The beam spans a screwdriving machine and carries its cross axis. Origin: middle of the face that the rails sit on; u along, v up, w forward.

- Columns: top faces at v −62.5, centred on u ±446, M8 screws at w −16 and −62, a 4 mm dowel at u ±427.5, w −16.
- Two size 15 rails, 740 long, at v ±35, M4 every 60.
- 57 mm stepper, 76 long, at u −380, shaft forward; belt idler at u 380.
- A flat cover closes the axis at w 36.
- Cables come up from the left column and leave at the top.
- Also screwed on: end blocks under the cover, M5 at u ±435, v ±32; the end caps, M5 at v 0, w −68.5; the belt's tensioner, M4 at u 403, v ±15, with a 4 mm pin at u 401, v 0; a home switch, M3 at u −396.5 and −379.5, v 35; a hood over the motor's end, M3 at u −426 and −334, v ±22; a drag chain on the top, M4 at u −361 and −347, w −14.

The carriage weighs 100 N. Its tool, 180 ahead of the origin and up to 320 below, pushes up with 120 N; beam twist may shift the tool by 0.05 mm at most. Overall length with its end caps is 937. Yearly need: 300.

Twist decides the section. An open channel would hold rails and belt, but lets the tool swing by millimetres. So a closed box, with walls of 3 to 6 mm, lies behind the channel in the same 6063 extrusion, 125 × 110 mm. The push acts 218 mm ahead of the box's middle: 26 N m, which moves the tool about 0.03 mm. Sag under the carriage is below 0.01 mm.

The box also houses the motor and the cables. The motor is longer than the box is deep, so the back wall has a 64 mm window for its end.

An extruded face isn't true enough for guides. The rails' seats are milled after sawing to 917 mm, with a shoulder 2.5 mm high against which one rail is set. The left dowel has a round hole and the right one a slot, so the columns' distance may vary. The M8 heads sit inside the box, and 14 mm holes in the top let screw and key through. The ridge that takes the end caps' M5 runs the whole length at v 0 and would stand 5 mm in the way of the 13 mm heads at w −62. So the two 14 mm holes there are milled on down through that ridge, to v −6; the caps' M5 keep 6.7 mm of full thread. The columns' screws go in before the caps' screws, whose tips reach into these notches.

The part in CadQuery (millimetres):

```python
"""Beam."""

import cadquery as cq

X_TRAVEL = 600
X_HOME = -X_TRAVEL / 2
SHEET = 1.5
BASE_W = 850
BASE_D = 610
SIDE_X = BASE_W / 2 - SHEET
GROMMET_D = 26
COLUMN_W = 45
COLUMN_PORT_Y = (552, 598)
COLUMN_X = SIDE_X + COLUMN_W / 2
RISER_X = 3 - COLUMN_X
RISER_Y = 575
BEAM_DOWEL = (SIDE_X + 4, COLUMN_PORT_Y[0])
BEAM_H = 125
BEAM_FRONT = 500
BEAM_WALL = 4
CAP_T = 10
BEAM_HALF = SIDE_X + COLUMN_W - CAP_T
X_LIP_V = 57
X_BLOCK_SCREW = (435, 32)
BEAM_EXIT = (-418, 561)
BEAM_EXIT_D = 30
CHAIN_Y = 550
CHAIN_START = -365
CHAIN_SCREWS = (4, 18)
FLOOR_T = 6
COVER_W = 36
SADDLE_L = 124
RAIL_V = 35
RAIL_PITCH = 60
RAIL_W = 15
SHOULDER = (3, 2.5)
X_RAIL_L = 740
MOTOR_W = 57
MOTOR_HOLES = 47.14
MOTOR_PILOT = 38.1
MOTOR_WINDOW = MOTOR_W + 7
FORK_SCREW = (23, 15)
JACK_PIN = 21
SENSOR_REACH = 26
SENSOR_HOLES = 17
SWITCH_BACK = SADDLE_L / 2 + SENSOR_REACH
X_MOTOR_U, X_IDLER_U = -380, 380
PITCH = {3: 0.5, 4: 0.7, 5: 0.8, 6: 1.0, 8: 1.25}
CLEAR = {3: 3.4, 4: 4.5, 5: 5.5, 6: 6.6, 8: 9.0}
PRESS = 0.02
SLIP = 0.05
BOTH = (-1, 1)


def about(size, middle=0):
    return (middle - size / 2, middle + size / 2)


def four(a, b, middle=(0, 0)):
    """The corners of a pattern a by b."""
    return [(x, y) for x in about(a, middle[0]) for y in about(b, middle[1])]


def row(length, pitch, middle=0):
    """The holes of a rail, 10 from its ends."""
    return [middle - length / 2 + 10 + k * pitch for k in range(round((length - 20) / pitch) + 1)]


def drill(part, face, points, d, depth):
    return part.copyWorkplane(face).pushPoints(points).hole(d, depth)


def seat(part, face, points, d, depth):
    """A reamed or bored hole, H7, with its lead-in."""
    mouth = d + (0.6 if d < 10 else 1)
    return part.copyWorkplane(face).pushPoints(points).cskHole(d, mouth, 90, depth)


X_FLOOR_Y = BEAM_FRONT + COVER_W
BEAM_BACK = X_FLOOR_Y - BASE_D
BEAM_PORT_W = BEAM_BACK + 5.5
HOOD_SCREWS = [(X_MOTOR_U + side * 46, v) for side in BOTH for v in (-22, 22)]
RAIL_EDGE = -RAIL_V - RAIL_W / 2
X_SHOULDER_END = SIDE_X - 2
BEAM_DOWEL_W = X_FLOOR_Y - BEAM_DOWEL[1]


def fork_screws(idler, away):
    return [(idler + away * FORK_SCREW[0], side * FORK_SCREW[1]) for side in BOTH]


def sensor_screws(home):
    return [(u, RAIL_V) for u in about(SENSOR_HOLES, home - SWITCH_BACK)]


def belt_axis_holes(part, rail, motor, idler, home):
    """What the floor of a belt axis needs for its rails, motor, tensioner and home switch."""
    floor = cq.Workplane("XY")
    away = 1 if idler > motor else -1
    m4 = [(u, side * RAIL_V) for u in row(rail, RAIL_PITCH) for side in BOTH]
    m4 += four(MOTOR_HOLES, MOTOR_HOLES, (motor, 0)) + fork_screws(idler, away)
    part = drill(part, floor, m4, 4, FLOOR_T)
    part = drill(part, floor, sensor_screws(home), 3, FLOOR_T)
    part = seat(part, floor, [(idler + away * JACK_PIN, 0)], 4 - PRESS, FLOOR_T)
    part = drill(part, floor, [(home - SWITCH_BACK, RAIL_V)], 7, FLOOR_T)
    return drill(part, floor, [(motor, 0)], MOTOR_PILOT + 0.1, FLOOR_T)


def make_beam():
    """One extrusion: the channel of the X axis in front, a box behind it. x, y and z are u, v and w, so z looks forward and y up."""
    half, inside = BEAM_H / 2, BEAM_H / 2 - BEAM_WALL
    low = (True, True, False)

    channel = cq.Workplane("XY").box(2 * BEAM_HALF, 2 * X_LIP_V, COVER_W, centered=low)
    box = (
        cq.Workplane("XY", origin=(0, 0, BEAM_BACK + 3))
        .box(2 * BEAM_HALF, 2 * inside, -FLOOR_T - BEAM_BACK - 3, centered=low)
        .edges("|X")
        .fillet(1)
    )
    ridge = cq.Workplane("YZ").center(0, BEAM_PORT_W).circle(5).extrude(BEAM_HALF, both=True)
    beam = (
        cq.Workplane("XY", origin=(0, 0, BEAM_BACK))
        .box(2 * BEAM_HALF, BEAM_H, COVER_W - BEAM_BACK, centered=low)
        .edges("|X and <Z")
        .fillet(2)
        .edges("|X and >Z")
        .fillet(1)
        .cut(channel)
        .cut(box)
        .union(ridge)
    )

    # milled through that ridge from the top's rear holes, so that the M8 heads pass
    beam = beam.cut(
        cq.Workplane("XZ")
        .pushPoints([(side * COLUMN_X, X_FLOOR_Y - COLUMN_PORT_Y[1]) for side in BOTH])
        .circle(7)
        .extrude(6, both=True)
    )
    beam = beam.cut(
        cq.Workplane("XY", origin=(X_MOTOR_U, 0, BEAM_BACK))
        .rect(MOTOR_WINDOW, MOTOR_WINDOW)
        .extrude(11)
        .edges("|Z")
        .fillet(6)
    )
    beam = beam.union(
        cq.Workplane("XY", origin=(0, RAIL_EDGE - SHOULDER[0] / 2, 0))
        .box(2 * X_SHOULDER_END, SHOULDER[0], SHOULDER[1], centered=low)
    )

    # a slot for the right column's dowel
    slot = cq.Sketch().rect(7, 4 + SLIP).vertices().fillet(2)
    beam = beam.cut(
        cq.Workplane("XZ", origin=(BEAM_DOWEL[0], -half, BEAM_DOWEL_W))
        .placeSketch(slot)
        .extrude(-BEAM_WALL)
    )

    beam = belt_axis_holes(beam, X_RAIL_L, X_MOTOR_U, X_IDLER_U, X_HOME)
    beam = drill(beam, cq.Workplane("XY"), four(2 * X_BLOCK_SCREW[0], 2 * X_BLOCK_SCREW[1]), 5, FLOOR_T)

    bottom = cq.Workplane("XZ", origin=(0, -half, 0))
    top = cq.Workplane("XZ", origin=(0, inside, 0))
    ports = [(side * COLUMN_X, X_FLOOR_Y - y) for side in BOTH for y in COLUMN_PORT_Y]
    beam = seat(beam, bottom, [(-BEAM_DOWEL[0], BEAM_DOWEL_W)], 4 + SLIP, BEAM_WALL)
    beam = drill(beam, bottom, ports, CLEAR[8], BEAM_WALL)
    beam = drill(beam, top, ports, 14, BEAM_WALL)
    beam = drill(beam, bottom, [(RISER_X, X_FLOOR_Y - RISER_Y)], GROMMET_D, BEAM_WALL)
    beam = drill(beam, top, [(BEAM_EXIT[0], X_FLOOR_Y - BEAM_EXIT[1])], BEAM_EXIT_D, BEAM_WALL)
    beam = drill(beam, top, [(CHAIN_START + x, X_FLOOR_Y - CHAIN_Y) for x in CHAIN_SCREWS], 4, BEAM_WALL)
    beam = drill(beam, cq.Workplane("XY", origin=(0, 0, BEAM_BACK + 3)), HOOD_SCREWS, 3, 3)

    for side in BOTH:
        end = cq.Workplane(cq.Plane((side * BEAM_HALF, 0, BEAM_PORT_W), (0, 1, 0), (side, 0, 0)))
        beam = (
            beam.copyWorkplane(end)
            .pushPoints([(0, 0)])
            .cboreHole(5 - PITCH[5], 5, 11, 11 + 1.6 * PITCH[5])
        )
    return beam


result = make_beam()
```
